A robot's two arm tubes each have a hand hole for reaching cable plugs, 120 x 60 mm with 12 mm corner radii, and each hole needs a removable cover against dust and fingers. Around each hole are four M4 threads at 136 x 66 mm, on the same centre. The narrower tube face is flat over 84 mm of its width. The cover carries no load and is opened only for service, in a hall with flour and cardboard dust. With two per robot, 200 are needed a year.

With no load to carry, this is a flat plate: 2 mm DC01, laser-cut and painted, with no bends or tooling.

It measures 150 x 80 mm. That overlaps the hole by 15 mm at the ends and 10 mm along the sides, and stays within the 84 mm flat of the narrower tube, so it lies down fully on both.

The four holes are 4.5 mm for M4, and their centres lie 7 mm from every edge. Corners of 6 mm radius leave nothing sharp for hands or sleeves.

There is no gasket. Metal on a flat painted face keeps out falling dust and fingers, but is not a tight seal, which is acceptable where only plugs and cables lie behind.

The model, in FreeCAD:

```python
"""Hatch cover."""

import FreeCAD as App
import Part
from FreeCAD import Vector

CLEAR = {3: 3.4, 4: 4.5, 5: 5.5, 6: 6.6, 8: 9, 10: 11, 12: 13.5, 16: 17.5}
SHEET_T = 2
HATCH_COVER = (150, 80)
HATCH_HOLES = (136, 66)
SIDES = (-1, 1)


def grid(dx, dy, z=0):
    return [Vector(a * dx / 2, b * dy / 2, z) for a in SIDES for b in SIDES]


def hole(d, depth, top):
    return Part.makeCylinder(d / 2, depth, top, Vector(0, 0, -1))


def rounded_plate(size, r, thickness):
    length, width = size
    plate = Part.makeBox(length, width, thickness, Vector(-length / 2, -width / 2, 0))
    corners = [
        e for e in plate.Edges
        if e.BoundBox.ZLength > thickness / 2
    ]
    return plate.makeFillet(r, corners)


cover = rounded_plate(HATCH_COVER, 6, SHEET_T)
cover = cover.cut([hole(CLEAR[4], SHEET_T, p) for p in grid(*HATCH_HOLES, SHEET_T)])

result = cover
Part.show(result)
```
